A motor-driven screw sets a mower's cutting height. This nut climbs the screw and carries the deck from below, but must let it lift off freely on a hump.

Datum: the screw's axis, at the height of the deck's lift rod; y toward the rod (mm).

- Screw: M8 × 1.25, upright.
- The rod lies in a hanger that rests on the nut. The hanger's flat foot is at z -5.5, between x -8 and 7 and y 11 and 21. The rod's axis wanders between y 12 and 16.5.
- A fixed upright pin, Ø6, at x -31, y 0, can keep the nut from turning. Round it the hanger's sleeve occupies all above z -5.5.
- A wall stands at x 8 beside the screw.
- Load: 64 N steady; about 470 N when the deck drops back.
- Damp, some clippings, no regular greasing.
- 30,000 a year.

The deck must lift off, so the nut has only a ledge under the hanger and nothing above it. Glass-filled PA6 is stiff enough, runs on a steel screw, and lets boss, ledge and eye be moulded in one piece. The thread is tapped afterwards.

A boss of 14 mm diameter gives 24 mm of thread. That length also resists the tilt from a load up to 16.5 mm off the axis.

The ledge is 13 mm wide, 4 mm thick and reaches to y 21, beyond the rod's farthest place. Three gussets root it in the boss and end at y 10.5, just short of the hanger's foot. There the dropping deck bends it with 470 × 6 = 2,820 Nmm, or 81 MPa. Damp PA6-GF30 breaks at around 100 MPa, so this needs a drop test.

An arm below z -5.5 leads to an eye on the pin. Its 6.5 mm bore is loose, because it only stops rotation.

The model, in build123d:

```python
"""Lift nut. z = 0 is the middle of the lift rod. The ledge bears the hanger right under the rod and catches the falling deck; the eye on the guide pin keeps the nut from turning."""

import math
from build123d import *

def oblong(width, depth, radius=0, at=(0, 0)):
    return [(at[0] + i * width / 2, at[1] + j * depth / 2, radius) for i, j in ((1, -1), (1, 1), (-1, 1), (-1, -1))]


def polar(radius, angle, at=(0, 0)):
    return at[0] + radius * math.cos(math.radians(angle)), at[1] + radius * math.sin(math.radians(angle))


def turned_to(spots, angle, at):
    """Spots or corners of a piece's own plan, turned by angle and moved to at."""
    return [(*polar(math.hypot(x, y), math.degrees(math.atan2(y, x)) + angle, at), *rest) for x, y, *rest in spots]


WALL = 2.5
RIB = 1.8
DRAFT = 1.0
RIB_DRAFT = 0.6
ROD_D = 8
LIFT_GUIDES = [(-31, 0), (-46, 0)]
NUT_Z, NUT_D, HOOK_REACH = (-9.5, 14.5), 14, 21  # heights over the middle of the lift rod
LEDGE_Z = -ROD_D / 2 - 1.5
GUIDE_BORES = (6.2, 6.5)
GUSSET_X, GUSSET_REACH, GUSSET_TOP = (-4.5, 0, 4.5), 10.5, 2  # gussets that root the nut's ledge in its boss


def edges_of(corners, inset=0.0, z=0.0):
    """Lines and corner arcs of an outline at height z, moved in by inset."""
    spots = [Vector(c[0], c[1], z) for c in corners]
    hand = math.copysign(1, sum(a.cross(b).Z for a, b in zip(spots, spots[1:] + spots[:1])))
    bends = []
    for k, spot in enumerate(spots):
        come, go = (spot - spots[k - 1]).normalized(), (spots[(k + 1) % len(spots)] - spot).normalized()
        turn = math.atan2(come.cross(go).Z, come.dot(go))
        left = Vector(-come.Y - go.Y, come.X + go.X).normalized()
        spot += left * (hand * inset / math.cos(turn / 2))
        radius = max(corners[k][2] - inset * math.copysign(1, turn * hand), 0.3) if corners[k][2:] and corners[k][2] else 0
        lead = radius * abs(math.tan(turn / 2))
        bends.append((spot - come * lead, spot + left * math.copysign(radius / math.cos(turn / 2) - radius, turn), spot + go * lead))
    edges = []
    for (start, middle, end), following in zip(bends, bends[1:] + bends[:1]):
        if (end - start).length > 1e-6:
            edges.append(Edge.make_three_point_arc(start, middle, end))
        edges.append(Edge.make_line(end, following[0]))
    return edges


def flank(low, high):
    """The plane, cone or ruled face between two matching edges."""
    if low.geom_type == GeomType.LINE and (low % 0).cross(high % 0).length < 1e-7:
        return Face(Wire.make_polygon([low @ 0, low @ 1, high @ 1, high @ 0]))
    if low.geom_type == GeomType.CIRCLE and math.dist(tuple(low.arc_center)[:2], tuple(high.arc_center)[:2]) < 1e-5:
        return Face.revolve(Edge.make_line(low @ 0, high @ 0), math.degrees(low.length / low.radius), Axis(low.arc_center, (low @ 0 - low.arc_center).cross(low % 0)))
    return Face.make_surface_from_curves(low, high)


def stack(*levels):
    """A ruled loft through levels of (corners, z, inset)."""
    rims = [edges_of(corners, inset, z) for corners, z, inset in levels]
    faces = [flank(a, b) for low, high in zip(rims, rims[1:]) for a, b in zip(low, high)]
    return Solid(Shell([Face(Wire(rims[0])), *faces, Face(Wire(rims[-1]))])).fix()


def lean(height, draft=DRAFT):
    return abs(height) * math.tan(math.radians(draft))


def pad(corners, z0, z1, inset=0.0, draft=DRAFT, edge=0.0):
    """A drafted extrusion that narrows from z0 to z1, its far edge rounded by edge."""
    solid = stack((corners, z0, inset), (corners, z1, inset + lean(z1 - z0, draft)))
    return solid.fillet(edge, solid.faces().sort_by(Axis.Z)[-1 if z1 > z0 else 0].edges()) if edge else solid


def boss(at, d, z0, z1, draft=DRAFT):
    """A round boss or pocket that narrows from z0 to z1."""
    return Solid.make_cone(d / 2, d / 2 - lean(z1 - z0, draft), abs(z1 - z0), Plane((at[0], at[1], z0), z_dir=(0, 0, z1 - z0)))


def rod(at, d, z0, z1):
    """A plain cylinder: a pin, or the hole that a pin leaves."""
    return Solid.make_cylinder(d / 2, abs(z1 - z0), Plane((at[0], at[1], min(z0, z1))))


def rib(a, b, z0, z1, thick=RIB, back=(0, 0)):
    """A drafted rib from a to b; at its tip z1 the two ends stand back by so much."""
    length, angle, slim = math.dist(a, b), math.degrees(math.atan2(b[1] - a[1], b[0] - a[0])), lean(z1 - z0, RIB_DRAFT)
    root = oblong(length, thick, 0, (length / 2, 0))
    tip = oblong(length - sum(back), thick, 0, ((length + back[0] - back[1]) / 2, 0))
    return stack((turned_to(root, angle, a), z0, 0), (turned_to(tip, angle, a), z1, slim))


def cut(solids):
    add(solids, mode=Mode.SUBTRACT)


(foot, top), guide = NUT_Z, LIFT_GUIDES[0]
with BuildPart() as nut:
    add([boss((0, 0), NUT_D, foot, top), boss(guide, 11.5, foot, LEDGE_Z), pad(oblong(-guide[0], 9, 0, (guide[0] / 2, 0)), foot, LEDGE_Z),
         pad(oblong(NUT_D - 1, HOOK_REACH, 2, (0, HOOK_REACH / 2)), foot, LEDGE_Z)])
    add([rib((x, 0), (x, GUSSET_REACH), LEDGE_Z, GUSSET_TOP, WALL, (0, GUSSET_REACH - WALL)) for x in GUSSET_X])
    cut([rod((0, 0), 8, foot - 1, top + 1), rod(guide, GUIDE_BORES[1], foot - 1, top + 1)])

result = nut.part
```
